A welding power source of about 62 kg stands on a low platform beside a control table. The table carries one side of the platform, and two of your parts carry the outer corners.

The platform's top is 150 mm above the floor and is a 3 mm steel sheet that covers your part's upper end. Two rails of 25 mm square tube meet at each corner, at right angles and right under the sheet. They are welded to your part's faces.

The source puts about 20 kg on each corner. Someone will also stand on the edge one day, so take 1.2 kN straight down. The part only stands on the floor and isn't anchored. Sixty a year.

The load is small and the part is short, so the aim is the least work. I saw it from the same 25 mm square section as the rails, in S235 with a 2 mm wall. The faces then come flush at the corner, and the rails' ends weld flat against them.

The length is 150 − 3 = 147 mm, which lets the sheet lie on leg and rails together and close the tube's upper end.

The section has 174 mm² of steel, so 1.2 kN gives 6.9 MPa. At 147 mm long it can't buckle. With no anchor to hold, it has no foot plate, and the sawn end stands directly on the floor. It is powder coated with the welded table.

The part in build123d (millimetres):

```python
"""Platform leg."""

import math
from collections import namedtuple
from build123d import *

LEAD_IN = 0.5
PITCH = {3: 0.5, 4: 0.7, 5: 0.8, 6: 1, 8: 1.25, 10: 1.5, 12: 1.75, 16: 2}
TAP_DRILL = {3: 2.5, 4: 3.3, 5: 4.2, 6: 5, 8: 6.8, 10: 8.5, 12: 10.2, 16: 14}
BIG_DOWEL = (10, 24)
X, Y, Z, O = Vector(1, 0, 0), Vector(0, 1, 0), Vector(0, 0, 1), Vector(0, 0, 0)
UP, DOWN = (Align.CENTER, Align.CENTER, Align.MIN), (Align.CENTER, Align.CENTER, Align.MAX)
Tube = namedtuple("Tube", "w h wall length mitre", defaults=[0])  # along z; mitred ends leave the short side at +x


def frame(at, way=Z, x=None):
    """A place whose z axis points along way."""
    way = Vector(way)
    return Plane(origin=at, x_dir=x or (Y if abs(way.X) > 0.9 else X), z_dir=way).location


def machine(cuts):
    """Takes the features out of the part being built, like ones together."""
    kinds = {}
    for c in cuts:
        kinds.setdefault((c.kind, c.d, c.depth, c.through), []).append(frame(c.at - c.way * c.depth, c.way))
    for (kind, d, depth, through), floors in kinds.items():
        with Locations(*floors):
            if isinstance(d, tuple):
                block((-d[0] / 2, d[0] / 2), (-d[1] / 2, d[1] / 2), (0, depth), *d[2:], mode=Mode.SUBTRACT)
            elif kind == "cone":
                Cone(0, d / 2, depth, align=UP, mode=Mode.SUBTRACT)
            else:
                Cylinder(d / 2, depth, align=UP, mode=Mode.SUBTRACT)
            if kind in ("mark", "ream") and d <= BIG_DOWEL[0] and not through:
                drill = d - 0.2 * (kind == "ream")
                Cone(0, drill / 2, 0.3 * drill, align=DOWN, mode=Mode.SUBTRACT)  # the drill's point
            if kind == "fit":
                with Locations(Z * depth):
                    Cone(d / 2, d / 2 + LEAD_IN, LEAD_IN, align=DOWN, mode=Mode.SUBTRACT)
            if kind == "tap" and not through:
                Cylinder(TAP_DRILL[d] / 2, 3 * PITCH[d], align=DOWN, mode=Mode.SUBTRACT)


def block(xs, ys, zs, r=0, along=Axis.Z, mode=Mode.ADD):
    """A block between these limits, its edges along one axis rounded."""
    solid = Solid.make_box(xs[1] - xs[0], ys[1] - ys[0], zs[1] - zs[0], Plane(origin=(xs[0], ys[0], zs[0])))
    add(solid.fillet(r, solid.edges().filter_by(along) if along else solid.edges()) if r else solid, mode=mode)


SHELF_H = 150
LEG = 25
TABLE_T = 3
PLATFORM_LEG = Tube(LEG, LEG, 2, SHELF_H - TABLE_T)
tube = PLATFORM_LEG
cuts = ()

w, h, wall, length, mitre = tube
with BuildPart() as part:
    with BuildSketch(Plane.XY.offset(-w)):
        if wall:
            RectangleRounded(w, h, 2 * wall)
            RectangleRounded(w - 2 * wall, h - 2 * wall, wall, mode=Mode.SUBTRACT)
        else:
            Rectangle(w, h)
    extrude(amount=length + 2 * w)
    slope = math.tan(math.radians(mitre))
    split(bisect_by=Plane(origin=O, z_dir=(-slope, 0, 1)))
    split(bisect_by=Plane(origin=Z * length, z_dir=(-slope, 0, -1)))
    machine(cuts)

result = part.part
```
